Behind each of five servo joints in a desktop robot arm, a bracket's aluminium leg swings on this part, up to 110° either way, without lubrication. The servo's rear boss is 8 mm across with an M3 thread, 9 mm deep, in its middle; taking the boss's end as datum, the leg occupies 0.5 to 2.0 mm and has an 8 mm hole, and it must turn freely yet not come off. The worst radial load is about 20 N, the screw is a pan head M3 × 10, and 1,500 are needed a year.

Acetal runs dry against anodised aluminium, and the pressure is low: 20 N on 7.6 × 1.5 mm is 1.8 MPa. The bush is turned from white bar. Shank, shoulder and hole are made in one chucking, so they run true to each other; then it is turned round for the head's face and counterbore.

The 7.6 mm shank leaves 0.4 mm in the leg's hole. It is 2.4 mm long and stands on the boss, so the screw clamps the bush and not the leg: 0.4 mm stays free under the head. The head is 11 mm across and keeps the leg on.

A 6 mm counterbore, 1.2 mm deep, sinks half of the screw's head and leaves 3.6 mm of acetal beneath it. The M3 × 10 then reaches 6.4 mm into the servo. Small chamfers lead the shank in and break the head's edge.

CAD program (CadQuery, mm):

```python
"""Idler bush. The bracket's back leg turns on its shank; z = 0 bears on the servo's boss."""

import cadquery as cq

LEAD_CHAMFER = 0.3
M3_HOLE = 3.4
BUSH_D, BUSH_FLANGE, BUSH_L, BUSH_HEAD = 7.6, 11, 2.4, 2.4
BUSH_SINK_D, BUSH_SINK = 6, 1.2

bush = (
    cq.Workplane("XY")
    .circle(BUSH_D / 2)
    .extrude(BUSH_L)
    .faces("<Z")
    .edges()
    .chamfer(LEAD_CHAMFER)
    .faces(">Z")
    .workplane()
    .circle(BUSH_FLANGE / 2)
    .extrude(BUSH_HEAD)
    .faces(">Z")
    .edges()
    .chamfer(LEAD_CHAMFER)
    .faces(">Z")
    .workplane()
    .cboreHole(M3_HOLE, BUSH_SINK_D, BUSH_SINK)
)

result = bush
```
